We need a small bracket that stands out level from the steel frame and holds a plumb pin. Four per kiosk carry the doors' pivots, and two hold the frame end of the stays that stop the open doors: 900 a year.

Take the frame's flat face as datum. The pin's axis is 23 mm in front of it. The pin is a shoulder screw with an M8 thread. Its 10 mm shoulder seats on the bracket's face, and the thread starts 2.8 mm below. At the doors, a side skin runs 13.5 mm from the axis.

A door puts up to 1000 N straight down on its pin. A stay pulls level with up to 3000 N, in any direction, 5 mm off the seat. The door's upper pin takes the same pull 8 mm off its seat, or 13 where many shims are needed.

A flat plate is enough: the pin screws into one end, and the other is welded to the frame. I cut it from 8 mm S235 on the laser and tap it M8 right through, which leaves (8 - 2.8) / 1.25 = 4 turns in mesh and lets the screw's end stand out behind.

It is 24 mm wide, with a round end of R12 about the pin. That leaves 1.5 mm to the side skin.

The door's weight bends it flat: 1000 x 23 / 256 mm³ = 90 MPa at the weld. A stay pulling sideways gives 3000 x 23 / 768 = 90 MPa in the plane. On a door's upper pin that pull also twists the plate: at 12 mm from its middle, 88 MPa of shear. Together that is about 180 MPa, against a yield of 235. At 13 mm off the seat no margin is left, so a frame needing that many shims must be corrected.

CAD program (CadQuery, mm):

```python
"""Pivot plate."""

import cadquery as cq

HEAVY = 8
TUBE = 40
POST_Y = 557
FRAME_END = POST_Y + TUBE / 2
PIVOT_Y = -600
PIVOT_ARM = 24


def make_pivot_plate():
    """Origin on the pin's axis, halfway through the thickness; the end at y = 23 is welded to the frame's face."""
    return (
        cq.Workplane("XY")
        .circle(PIVOT_ARM / 2)
        .extrude(HEAVY / 2, both=True)
        .union(
            cq.Workplane("XY").box(
                PIVOT_ARM, -PIVOT_Y - FRAME_END, HEAVY, centered=(True, False, True)
            )
        )
        .cut(cq.Workplane("XY").circle(8 / 2).extrude(HEAVY / 2, both=True))
    )


result = make_pivot_plate()
```
